- Guides a small lens carrier along a rod in a zoom microscope without letting it tilt.
- Rod: steel, 4.00 mm thick, in damping grease.
- Carrier: zinc, 6 mm high, with a 6.00 mm bore on the rod's axis. Its lens sits 12 mm to the side of the rod. Heights count from the carrier's middle.
- Two carriers share each rod, with their sleeves facing each other. Their middles come as close as 26.0 mm.
- A coil spring with a 6.5 mm inside diameter surrounds both sleeves and pushes the carriers apart with up to 1.5 N.
- Tilt must move the lens by less than 0.03 mm along the rod.
- Each microscope has four: 12,000 a year.

Tilt depends on the play and on the length of the guide. The bore is 4.03 mm, so over 15.5 mm the lens can move 0.03 / 15.5 x 12 = 0.023 mm. A guide only as long as the carrier's 6 mm would allow 0.06 mm, twice the limit.

The sleeve starts flush with one face of the carrier and ends 12.5 mm past its middle. Two of them take up 25 mm of the 26 mm at the closest point, so there is 1 mm left and hardly any length to gain.

Outside it measures 5.98 mm, a gluing fit in the carrier's bore. The same diameter runs on through the spring with 0.26 mm all round, so one straight cut makes both. A 0.3 mm chamfer at the free end helps the spring over it.

Brass C360 runs well on a greased steel rod, and a plain tube like this is quick to turn from bar.

CAD program (OpenSCAD, mm):

```openscad
// Guide sleeve.

$fn = 96;

ROD_FIT = 4.03;
CARRIER_H = 6;
SLEEVE_D = 6;
GUIDE_REACH = 12.5;

// Revolves a half section of (diameter, z) points about z.
module spin(points) {
    rotate_extrude()
        polygon([for (p = points) [p[0] / 2, p[1]]]);
}

d = SLEEVE_D - 0.02;
low = -CARRIER_H / 2;

spin([
    [ROD_FIT, low],
    [d, low],
    [d, GUIDE_REACH - 0.3],
    [d - 0.6, GUIDE_REACH],
    [ROD_FIT, GUIDE_REACH]
]);
```
